A spinning disc under each rotor of our crop drone throws the spray. It needs a guard against knocks that stays out of the spray's way.

The guard goes under a round aluminium housing, 39 mm across. Datum: the housing's lower face, on the axis; sizes in mm, downward positive. Cooling grooves begin 6.5 above that face and must stay open. M3 threads lie at y ±14. A jet, 7 across flats, hangs at x 13.5, and a 3 mm drain opens at x -13.5. The motor's screw heads lie at y ±7.5.

The disc is 62 across, its hub starts 4.5 down and its rim lies 13 down. Drops leave the rim along its tangent and may rise by 10°. The disc turns at up to 8,000 rpm, in farm chemicals. Quantity: 2,000 a year.

I make the guard a skirt that ends above the disc's rim: wider than the disc, so that it meets a sideways knock first, but not in the spray.

It is 81 mm across, nearly 10 mm more than the disc at each side, and ends 7.5 mm down, 5.5 mm above the rim. A drop leaving on the tangent travels about 27 mm before it is clear of the skirt and its ribs. It may therefore rise by atan(5.5 / 27), between 11 and 12°, against the 10° asked for.

A socket 39.2 mm wide reaches 5.5 mm up the housing. It centres the guard and stops 1 mm short of the cooling grooves. Two M3 screws hold it. The floor has a 22 mm hole for shaft and screw heads, and a 10 mm slot across it for jet and drain.

Glass-filled nylon, 2.2 mm thick, suits the knocks, and the shape comes out of an open-and-shut mould. Twenty-four small ribs stand round the skirt, which is otherwise plain. Nothing on it rises past the socket's top: a boss 9.5 mm above the housing's lower face, say, would reach 3 mm past the start of the cooling grooves and stand in the air's way to the lowest one.

The model, in build123d:

```python
"""Atomizer guard. A ribbed skirt over the disc; its socket centres it on the housing.
Here z points up, and the brief's datum, the housing's lower face, lies at z = -197.5."""

from math import cos, radians, sin, tan
from build123d import *

CLEAR = {3: 3.4, 4: 4.5, 5: 5.5, 6: 6.6, 8: 9}
ATOM_D, ATOM_FLOOR, ATOM_FLOOR_T, GUARD_D, GUARD_BOT, GUARD_RIBS, GUARD_WALL = 39, -194, 3.5, 81, -205, 24, 2.2
GUARD_SCREW_Y = 14
GUARD_HOLE = 22
FEED_R = 13.5
DRIP_VALVE = (7, 14)
ATOM_SCREW_Y = 7.5


def outline(corners):
    """A flat face through corners (x, y) or (x, y, radius)."""
    turning = sum(a[0] * b[1] - a[1] * b[0] for a, b in zip(corners, [*corners[1:], corners[0]]))
    with BuildSketch() as sketch:
        Polygon(*[c[:2] for c in corners[::1 if turning > 0 else -1]], align=None)
        for x, y, radius in (c for c in corners if len(c) == 3):
            fillet(sketch.vertices().sort_by_distance((x, y, 0))[0], radius)
    return sketch.face()


def level(z, x=0, y=0):
    return Plane(origin=(x, y, z))


def turn(profile, plane=Plane.XY, mode=Mode.ADD):
    """Revolves corners (radius, height) about the plane's normal."""
    revolve(plane.location * Plane.XZ.location * outline(profile), Axis(plane.origin, plane.z_dir), mode=mode)


def peg(d, z0, z1, plane=Plane.XY, draft=0, mode=Mode.ADD):
    """A cylinder, d across at z0, that narrows toward z1 by the draft."""
    turn([(0, z0), (d / 2, z0), (d / 2 - abs(z1 - z0) * tan(radians(draft)), z1), (0, z1)], plane, mode)


def pierce(points, d, plane=Plane.XY):
    """Holes right through, along the plane's normal."""
    with BuildSketch(plane) as holes:
        with Locations(*points):
            Circle(d / 2)
    extrude(holes.sketch, 1000, both=True, mode=Mode.SUBTRACT)


def polar(radius, angle):
    return radius * cos(radians(angle)), radius * sin(radians(angle))


ATOM_BOT = ATOM_FLOOR - ATOM_FLOOR_T
ATOM_MOTOR_SCREWS, GUARD_SCREWS = [[(0, y), (0, -y)] for y in (ATOM_SCREW_Y, GUARD_SCREW_Y)]

r, socket, wall, under = GUARD_D / 2, ATOM_D / 2 + 0.1, GUARD_WALL, ATOM_BOT - GUARD_WALL
with BuildPart() as p:
    turn([(0, ATOM_BOT), (socket, ATOM_BOT), (socket + 0.1, ATOM_FLOOR + 2), (socket + 1.3, ATOM_FLOOR + 2), (socket + 2.6, ATOM_FLOOR, 2), (r - 3, ATOM_FLOOR - 4, 2), (r, GUARD_BOT), (0, GUARD_BOT)])
    for i in range(GUARD_RIBS):
        peg(3.4, GUARD_BOT, GUARD_BOT + 5, level(0, *polar(r - 1.2, 360 * i / GUARD_RIBS)), draft=4)
    turn([(0, under), (socket + wall - 0.1, under, 1), (socket + wall + 0.2, ATOM_FLOOR - wall, 0.8), (r - 4.5, ATOM_FLOOR - 6, 1), (r - wall, GUARD_BOT), (0, GUARD_BOT)], mode=Mode.SUBTRACT)
    with BuildSketch(level(under)):
        Circle(GUARD_HOLE / 2)
        SlotCenterToCenter(2 * FEED_R, DRIP_VALVE[0] + 3)  # for the drip valve and the drain
    extrude(amount=wall, mode=Mode.SUBTRACT)
    pierce(GUARD_SCREWS, CLEAR[3])

result = p.part
```
